This part joins a 124 kg rooftop fan to its roof curb, which is square and 826 mm outside. The fan's 840 mm square floor sits 4 mm above it on spacers and foam. Take the centre of the top face as datum, with y towards the air intake. Six M8 bolts come down at x = ±310, y = -350, 0 and 350. Air passes down through a 370 × 320 mm opening centred at y = -174. A cable gland's nut, 26 mm across flats, hangs from the floor at (160, 270) and reaches 2 mm below the top face; it must be possible to get round it. The crew hoists the complete fan by this part and then fixes it to the curb from the sides. It stands in rain and snow for years. We need 300 a year.

The part has to cap the curb, shed water and take the lift, so it is a shallow pan turned upside down: 840 mm square with a 52 mm skirt. In 1.9 mm galvanised sheet the inside measures 836.2 mm, which leaves about 5 mm a side over the curb.

It is laser cut and folded. The skirts meet at the corners in narrow seams that can be welded and ground before powder coating.

Two 9 mm holes in each face, 366 mm either side of the middle, take eight curb screws. Two sides have a pair of upright 28 × 16 mm slots for the hoist. If only two of the four carry the weight, each takes 608 N, or 608/(16 × 1.9) = 20 MPa in bearing. The curb leaves only 5 mm behind the skirt, and a common lifting hook is thicker: left in its slot, it would land on the curb and hold the fan up. So four flat hooks are delivered with each fan, at most 4 mm thick where they reach behind the skirt and rated for 62 kg each. Two that face each other take up 8 of the 836.2 - 826 = 10.2 mm of play across the curb, so the fan comes down fully with them in place, and they are then drawn out of the slots.

The hole round the gland nut is 36 mm, 3 mm clear of its corners. The air opening matches the floor's, so no ledge stands in the stream.

The model, in FreeCAD:

```python
"""Base."""

import math

import FreeCAD as App
import Part
from FreeCAD import Vector

T_FRAME = 1.52
T_BASE = 1.9
M8_HOLE = 9
SIZE = 840
RIM = 52
HALF = SIZE / 2
SEAM = 0.3
CURB_HOLE_X, LIFT_SLOT_Y, LIFT_SLOT = HALF - 54, HALF - 138, (28, 16)  # for flat hooks, at most 4 mm thick behind the skirt
BASE_BOLTS = [(x, y) for x in (-310, 310) for y in (-350, 0, 350)]  # clear of an 18 in duct and its flange
SCROLL_W = 390
SCROLL_FRONT = 296
OUTLET_BACK = 44
OUTLET_IN = 10
AXIS_Y = -48
OUTLET_L = SCROLL_FRONT + OUTLET_BACK
OUTLET_Y = AXIS_Y + OUTLET_BACK - OUTLET_L / 2
OUTLET = (SCROLL_W - 2 * OUTLET_IN, OUTLET_L - 2 * OUTLET_IN)  # as in the floor; falls within a square 18 in duct, not a round one
WIRE_AT = (160, 270)
GLAND_NUT = (26, 6)
QUARTERS = (0, 90, 180, 270)


def tray(w, h, depth, t):
    """A sheet with its face on z = 0 and four edges folded down."""
    sheet = Part.makeBox(w - 4 * t, h - 4 * t, t, Vector(2 * t - w / 2, 2 * t - h / 2, -t))
    folds = []
    for turn, (across, along) in zip(QUARTERS, [(w, h), (h, w)] * 2):
        edge = across / 2
        start = 2 * t - along / 2
        bend = edge - 2 * t
        mid = math.sqrt(0.5) * t
        outer = Part.Arc(
            Vector(edge, start, -2 * t),
            Vector(bend + 2 * mid, start, -2 * t + 2 * mid),
            Vector(bend, start, 0),
        ).toShape()
        top = Part.makePolygon([
            Vector(bend, start, 0),
            Vector(edge - 3 * t, start, 0),
            Vector(edge - 3 * t, start, -t),
            Vector(bend, start, -t),
        ])
        inner = Part.Arc(
            Vector(bend, start, -t),
            Vector(bend + mid, start, -2 * t + mid),
            Vector(edge - t, start, -2 * t),
        ).toShape()
        skirt = Part.makePolygon([
            Vector(edge - t, start, -2 * t),
            Vector(edge - t, start, -depth),
            Vector(edge, start, -depth),
            Vector(edge, start, -2 * t),
        ])
        profile = Part.Wire([outer] + top.Edges + [inner] + skirt.Edges)
        fold = Part.Face(profile).extrude(Vector(0, along - 4 * t, 0))
        length = along - 2 * t - SEAM
        flange = Part.makeBox(
            t, length, depth - 2 * t, Vector(edge - t, -length / 2, -depth)
        )  # closes the corners to a seam
        side = fold.fuse(flange)
        side.rotate(Vector(0, 0, 0), Vector(0, 0, 1), turn)
        folds.append(side)
    return sheet.multiFuse(folds).removeSplitter()


def floor_openings(wire_hole, t):
    """The holes that base and floor pan share."""
    outlet = Part.makeBox(OUTLET[0], OUTLET[1], t, Vector(-OUTLET[0] / 2, OUTLET_Y - OUTLET[1] / 2, -t))
    corners = [e for e in outlet.Edges if abs(e.Vertexes[0].Z - e.Vertexes[1].Z) > t / 2]
    openings = [outlet.makeFillet(T_FRAME, corners)]
    for x, y in BASE_BOLTS:
        openings.append(Part.makeCylinder(M8_HOLE / 2, t, Vector(x, y, -t)))
    openings.append(Part.makeCylinder(wire_hole / 2, t, Vector(*WIRE_AT, -t)))
    return openings


base = tray(SIZE, SIZE, RIM, T_BASE)  # fits over the 826 mm roof curb
base = base.cut(floor_openings(GLAND_NUT[0] + 10, T_BASE))

curb_holes = []
for x in (-CURB_HOLE_X, CURB_HOLE_X):
    curb_holes.append(Part.makeCylinder(M8_HOLE / 2, SIZE, Vector(x, -HALF, -RIM / 2), Vector(0, 1, 0)))
    curb_holes.append(Part.makeCylinder(M8_HOLE / 2, SIZE, Vector(-HALF, x, -RIM / 2), Vector(1, 0, 0)))
for hole in curb_holes:
    base = base.cut(hole)

r = LIFT_SLOT[1] / 2
straight = LIFT_SLOT[0] / 2 - r
for y in (-LIFT_SLOT_Y, LIFT_SLOT_Y):
    upper, lower = -RIM / 2 + straight, -RIM / 2 - straight
    a, b = Vector(-HALF, y - r, upper), Vector(-HALF, y + r, upper)
    c, d = Vector(-HALF, y + r, lower), Vector(-HALF, y - r, lower)
    outline = Part.Wire([
        Part.Arc(a, Vector(-HALF, y, upper + r), b).toShape(),
        Part.LineSegment(b, c).toShape(),
        Part.Arc(c, Vector(-HALF, y, lower - r), d).toShape(),
        Part.LineSegment(d, a).toShape(),
    ])
    lift_slot = Part.Face(outline).extrude(Vector(SIZE, 0, 0))
    base = base.cut(lift_slot)

result = base
Part.show(result)
```
